An exoskeleton pushes the lower leg through a rigid shell in front of the shin. Please design the padding between shell and leg, 120 a year.

The shell's inside has a flat 28 mm wide, then on each side a 70-degree bend of 42 mm radius and a straight end of 14 mm. It is 146 mm high, and its edges are hard. Two screw heads, 8 mm above and below its middle, stand 2.2 mm proud inside. The middle lies 155 mm below the knee axis. The knee's peak torque of 83 N m may press the shin into it there, which is 535 N.

The wearer may have little feeling in the leg, so no edge may reach the skin. Leave at least 30 mm of bend radius for the shin. It is used indoors over clothing and wiped down between patients.

Pressure matters most for a wearer who may not feel it. The shell backs 146 mm of the pad's height, and the pad is about 92 mm wide across flat and bends, so 535 N gives 535 / (146 × 92) = 0.040 MPa on average. That is about nine times the 4.3 kPa (32 mmHg) at which the skin's small vessels may close. It may come only in the short peaks of a step and must never be held; the exoskeleton's instructions must say so, and have the shin looked at after each session.

I use 8 mm closed-cell EVA foam, which can be wiped down, cut flat and shaped over a form. Its outside follows the shell's 42 mm bends, and its inside keeps a radius of 34 mm for the shin. If it stopped flush with the ends of the shell, no foam would stand proud of the two hard upright edges, and the calf could bulge against them. Each straight end is therefore 19 mm long to the shell's 14, which puts 5 mm of foam beyond the shell there.

The height is 10 mm more than the shell's. Centred, the foam stands 5 mm proud above and below and keeps the hard upper and lower edges off the leg. Corners are rounded 12 mm. The pad is bonded to the shell and needs no fasteners of its own. With a plain back, the shell's screw heads would press two hard lumps towards the shin. The back therefore has a pocket for each head, 10 mm across and 2.2 mm deep; nearly 6 mm of foam lies over them.

The part in CadQuery (millimetres):

```python
"""Shin pad. The origin is at one end of the pad, halfway up its height: x starts off round the shin, y runs along the leg, and the face that starts on z = 0 is the leg's side."""

import math
import cadquery as cq

PAD_T = 8
SHIN_R = 42
SHIN_FLAT = 28
SHIN_WRAP = 70
SHIN_H = 156
SHIN_END = 19  # 5 beyond the shell's upright edge
HEAD_PITCH = 16
HEAD_POCKET = (10, 2.2)  # width and depth, for the heads of the shell's two screws


def ahead(point, turn, length):
    """The point (x, z) a length further on, heading turn degrees down from +x."""
    a = math.radians(turn)
    return (point[0] + length * math.cos(a), point[1] - length * math.sin(a))


def outward(centre, turn, r):
    """The point (x, z) at radius r from a bend's centre, turn degrees round from the top."""
    return ahead(centre, turn - 90, r)


inner = SHIN_R - PAD_T
bend_1 = (SHIN_END, -inner)
bend_2 = ahead(bend_1, SHIN_WRAP, SHIN_FLAT)
end = ahead(bend_2, 2 * SHIN_WRAP, SHIN_END)

pad = (
    cq.Workplane("XZ")
    .workplane(offset=-SHIN_H / 2)
    .moveTo(0, PAD_T)
    .lineTo(SHIN_END, PAD_T)
    .threePointArc(outward(bend_1, SHIN_WRAP / 2, SHIN_R), outward(bend_1, SHIN_WRAP, SHIN_R))
    .lineTo(*outward(bend_2, SHIN_WRAP, SHIN_R))
    .threePointArc(outward(bend_2, SHIN_WRAP * 1.5, SHIN_R), outward(bend_2, SHIN_WRAP * 2, SHIN_R))
    .lineTo(*outward(end, SHIN_WRAP * 2, SHIN_R))
    .lineTo(*outward(end, SHIN_WRAP * 2, inner))
    .lineTo(*outward(bend_2, SHIN_WRAP * 2, inner))
    .threePointArc(outward(bend_2, SHIN_WRAP * 1.5, inner), outward(bend_2, SHIN_WRAP, inner))
    .lineTo(*outward(bend_1, SHIN_WRAP, inner))
    .threePointArc(outward(bend_1, SHIN_WRAP / 2, inner), (SHIN_END, 0))
    .lineTo(0, 0)
    .close()
    .extrude(SHIN_H)
)

# the corners of the two ends
pad = pad.edges().filter(lambda e: e.geomType() == "LINE" and abs(e.Length() - PAD_T) < 1e-4).fillet(12)

d, depth = HEAD_POCKET
x, z = outward(ahead(bend_1, SHIN_WRAP, SHIN_FLAT / 2), SHIN_WRAP, SHIN_R)
normal = outward((0, 0), SHIN_WRAP, 1)
back = cq.Plane(origin=(x, 0, z), xDir=(0, 1, 0), normal=(normal[0], 0, normal[1]))
pockets = cq.Workplane(back).rarray(HEAD_PITCH, 1, 2, 1).circle(d / 2).extrude(-depth)

result = pad.cut(pockets)  # in the back, which lies on the shell
```
